Background: in an electric cylinder, a ball screw pushes against its bearings through a shoulder that is too low to support them alone.

All positions are measured from the shoulder toward the bearing.
- Screw: 32 mm outside, with a 25.01 mm journal and 0.5 mm chamfers.
- The bearing's inner ring starts at 6 mm. It is 25 mm in the bore and 37 mm across; its outer ring and balls must stay free.
- The housing around it stands still. Its bore is 42 mm up to 4 mm, then 50 mm.
- Thrust is 11.6 kN, at up to 600 rpm; a locknut also keeps the stack clamped.
- The bearing is open. Its grease should stay in, without a rubbing part on this side.
- Needed: 400 a year.

This ring passes the thrust from a narrow shoulder to a wider bearing face, and it can hold the grease back as well. It is turned from C45 and blackened.

The first 4 mm are 41.4 mm across. In the 42 mm housing bore that leaves a gap of 0.3 mm all round: narrow enough to slow the grease, and nothing rubs. The last 2 mm step down to 37 mm, so the ring touches only the bearing's inner ring.

The bore is 25.05 mm and slides over the journal with 0.04 mm of play. The two faces do the locating.

The highest pressure is at the shoulder, where the chamfers leave contact from about 26 to 31 mm: 11,600 N / 222 mm² = 52 MPa, before the locknut's clamping. C45 carries that without hardening. How well the gap keeps the grease in is to be seen in test.

The part in OpenSCAD (millimetres):

```openscad
// Thrust ring.

$fn = 96;

JOURNAL_D = 25;
SCREW_WAY_D = 42;  // the housing's bore
GREASE_GAP = 0.3;  // the narrow gap around the ring that holds the bearing's grease in
THRUST_RING_L = 6;

rim_d = SCREW_WAY_D - 2 * GREASE_GAP;
rim_l = 4;
shoulder_d = 37;
bore_d = JOURNAL_D + 0.05;
edge = 0.5;  // a lead-in on each edge that faces an end

module half_section() {
    rim_r = rim_d / 2;
    shoulder_r = shoulder_d / 2;
    bore_r = bore_d / 2;

    polygon([
        // outside
        [rim_r - edge, 0],
        [rim_r, edge],
        [rim_r, rim_l - edge],
        [rim_r - edge, rim_l],
        [shoulder_r, rim_l],
        [shoulder_r, THRUST_RING_L - edge],
        [shoulder_r - edge, THRUST_RING_L],
        // bore
        [bore_r + edge, THRUST_RING_L],
        [bore_r, THRUST_RING_L - edge],
        [bore_r, edge],
        [bore_r + edge, 0]
    ]);
}

rotate_extrude() half_section();
```
